Twenty shafts a year are needed for the lowest hinge of a robot's folding column, which swings slowly through 75 degrees. Measured from the middle of the shaft, two fixed aluminium plates with 24 mm bores stand from 71 to 85 mm on each side and must be held at that distance, and two moving rails each carry a roller bearing, 17 mm bore and 12 wide, from 87 to 99 mm. Each bearing loads its end of the shaft with up to 7.5 kN.

The shaft is fixed in the plates and the rails turn on its ends, so it needs two press seats and two bearing journals in line. I turn it from 42CrMo4 bar, grind the journals and blacken it.

The middle is 27 mm thick and 142 long. Its shoulders stop the plates at the right distance, so no spacer is needed. The press seats are 24.05 mm and run on to 87 mm, 2 past the plate, where their end is the shoulder for the bearing's inner ring. That keeps the moving rail off the plate. The journals are 17.02 mm, a light press in the ring, and end flush with the bearing at 99.

The weakest section is the journal's root: 7.5 kN × 6 mm / 482 mm³ = 93 MPa, far below what this steel bears.

The part in FreeCAD (millimetres):

```python
"""Foot pivot shaft. Pressed into the fixed plates; the moving rails' bearings sit on its ends."""

import FreeCAD as App
import Part
from FreeCAD import Vector

HARD_TIGHT = 0.05  # on a turned seat that is pressed into an H7 bore
HEAVY_JOURNAL = 0.02  # on the ground journal of a roller bearing
LEAD = 0.5  # lead-in chamfers
BEAM_Y = 71
SHANK_Y = 87
COLUMN_BEARING = (17, 40, 12)  # NJ203: it bears 14 kN at rest, 1.9 times its load of 7.5
PIVOT_D = 24


def revolved(profile):
    """A solid about z from (radius, z) or (radius, z, chamfer)."""
    spots, points = [Vector(p[0], 0, p[1]) for p in profile], []
    for k, (point, spot) in enumerate(zip(profile, spots)):
        if len(point) > 2:
            for j in (k - 1, k + 1):
                points.append(spot + (spots[j % len(spots)] - spot).normalize() * point[2])
        else:
            points.append(spot)
    face = Part.Face(Part.makePolygon(points + points[:1]))
    return face.revolve(Vector(0, 0, 0), Vector(0, 0, 1), 360)


inner = BEAM_Y
outer = SHANK_Y

end, seat, grip = outer + COLUMN_BEARING[2], (COLUMN_BEARING[0] + HEAVY_JOURNAL) / 2, (PIVOT_D + HARD_TIGHT) / 2
half = [(PIVOT_D / 2 + 1.5, inner, 0.3), (grip, inner), (grip, outer, LEAD), (seat, outer), (seat, end, 1), (0, end)]
part = revolved([(p[0], -p[1], *p[2:]) for p in reversed(half)] + half)

result = part
Part.show(result)
```
